On a warehouse robot, the right suspension arm ends in an upright plate across the robot. This part joins a swivel caster to that plate's front face. Datum: the front face (forward), the robot's centreline (sideways) and the floor.

- Arm plate: flat from 43 to 205 mm right of centre, and from 86 to 144 mm high.
- Caster: swivel axis 47 mm forward and 84 mm right; top plate 85 mm long × 100 mm wide, its upper face 96 mm high, four 9 mm holes at 60 × 80 mm. It is fitted from below with M8 × 16 screws through 8 mm of plate.
- Worst load: 1.9 kN upward at the wheel, 67 mm forward of the face.
- A fixed chassis wall, inner face 192 mm right, reaches just past the arm's face. The arm rocks beside it.
- Stay right of the centreline, where the other arm moves.
- 1,000 a year, near washed floors.

The caster pushes up with 1.9 kN at a 67 mm lever, so the root sees about 127 N m. A flat 10 mm plate of S235, welded to the arm over 143 mm of its width, carries that at 127,000/(143 × 10²/6) = 53 MPa. That leaves room for the knocks of floor joints, so no ribs are needed. Fillets run along both its upper and its lower face. The caster's plate begins only 4.5 mm from the arm, so the lower fillet's leg is 4 mm at most; with such fillets the welds see about 127,000/10/(143 × 2.8) = 32 MPa.

The outline follows the job. At the front it ends level with the caster's plate and is 2 mm wider on each side. Toward the arm it widens to 154 mm, to lengthen the weld. Its outer corner stops at 186 mm, 6 mm clear of the chassis wall.

The plate is laser cut. Its four M8 threads go right through; the screws reach 8 mm into them and do not stand out above. Tapping the shelf itself saves nuts that nobody could hold once the robot is built. The front corners are rounded to 6 mm. It is powder coated together with the arm.

CAD program (build123d, mm):

```python
"""Right shelf. The arm plate's front face is at x = 331, and x runs forward; y = 0 is the robot's centreline, and right is negative; z = 0 is the shelf's underside, 96 mm above the floor."""

import math
from collections import namedtuple
from build123d import *

RIGHT = -1
CASTER_X = 378
CASTER_Y = 84
CASTER_PLATE, CASTER_PITCH = (85, 100), (60, 80)  # EN 12532 top plate and its holes
ROCKER_T = 15
ROCKER_ARM_X = 316
STEEL_T = 10
SIDE_Y = 192


def tan(angle):
    return math.tan(math.radians(angle))


UP, DOWN = (0, 0, 1), (0, 0, -1)
PITCH = {3: 0.5, 4: 0.7, 5: 0.8, 6: 1, 8: 1.25, 10: 1.5}  # ISO 261 coarse
Bore = namedtuple("Bore", "at along d depth kind through sink", defaults=("drill", True, 0))


def through(points, top, d, kind="drill", sink=0, depth=None):
    return [Bore((x, y, top), DOWN, d, depth or top, kind, True, sink) for x, y in points]


def drill_size(hole):
    return round(hole.d - PITCH[hole.d] + 0.01, 1) if hole.kind == "tap" else round(hole.d - (0.2 if hole.d < 13 else 0.5), 1) if hole.kind == "ream" else hole.d


def drill_depth(hole):
    """How far the drill's full diameter goes."""
    return hole.depth + (0 if hole.through else {"tap": 3 * PITCH.get(hole.d, 1), "ream": 0.5, "drill": 0}[hole.kind])


def turned(profile):
    """A solid of revolution about Z from its (radius, z) corners."""
    with BuildPart() as body:
        with BuildSketch(Plane.XZ):
            Polygon(*profile, align=None)
        revolve(axis=Axis.Z)
    return body.part


def bores(holes):
    """The solids that the holes take away."""
    tools = []
    for hole in holes:
        r, core, deep = hole.d / 2, drill_size(hole) / 2, drill_depth(hole)
        mouth = [(hole.sink / 2, 0), (r, hole.sink / 2 - r)] if hole.sink else [(r, 0)]
        foot = [(0, deep)] if hole.through else [(core, hole.depth), (core, deep), (0, deep + core * tan(31))]
        tools.append(Location(Plane(hole.at, z_dir=hole.along)) * turned(list(dict.fromkeys([(0, 0), *mouth, (r, hole.depth), *foot]))))
    return tools


def slab(outline, thickness, holes=()):
    """A flat piece: its outline drawn up from z = 0, then drilled."""
    with BuildPart() as plate:
        extrude(outline, amount=thickness, dir=UP)
        if holes:
            add(bores(holes), mode=Mode.SUBTRACT)
    return plate.part


SHELF_X = ROCKER_ARM_X + ROCKER_T


def caster_screws(about=(0, 0)):
    return [(about[0] + u * CASTER_PITCH[0] / 2, about[1] + v * CASTER_PITCH[1] / 2) for u in (-1, 1) for v in (-1, 1)]


def caster_holes(about):
    return through(caster_screws(about), STEEL_T, 8, "tap")


side = RIGHT

nose, inner, wide = CASTER_X + CASTER_PLATE[0] / 2, CASTER_Y - CASTER_PLATE[1] / 2 - 2, CASTER_Y + CASTER_PLATE[1] / 2 + 2
with BuildSketch() as outline:
    Polygon(*[(x, side * y) for x, y in ((SHELF_X, inner), (nose, inner), (nose, wide), (SHELF_X + 12, SIDE_Y - 6), (SHELF_X, SIDE_Y - 6))][::side], align=None)
    fillet(outline.vertices().group_by(Axis.X)[-1], 6)

result = slab(outline.sketch, STEEL_T, caster_holes((CASTER_X, side * CASTER_Y)))
```
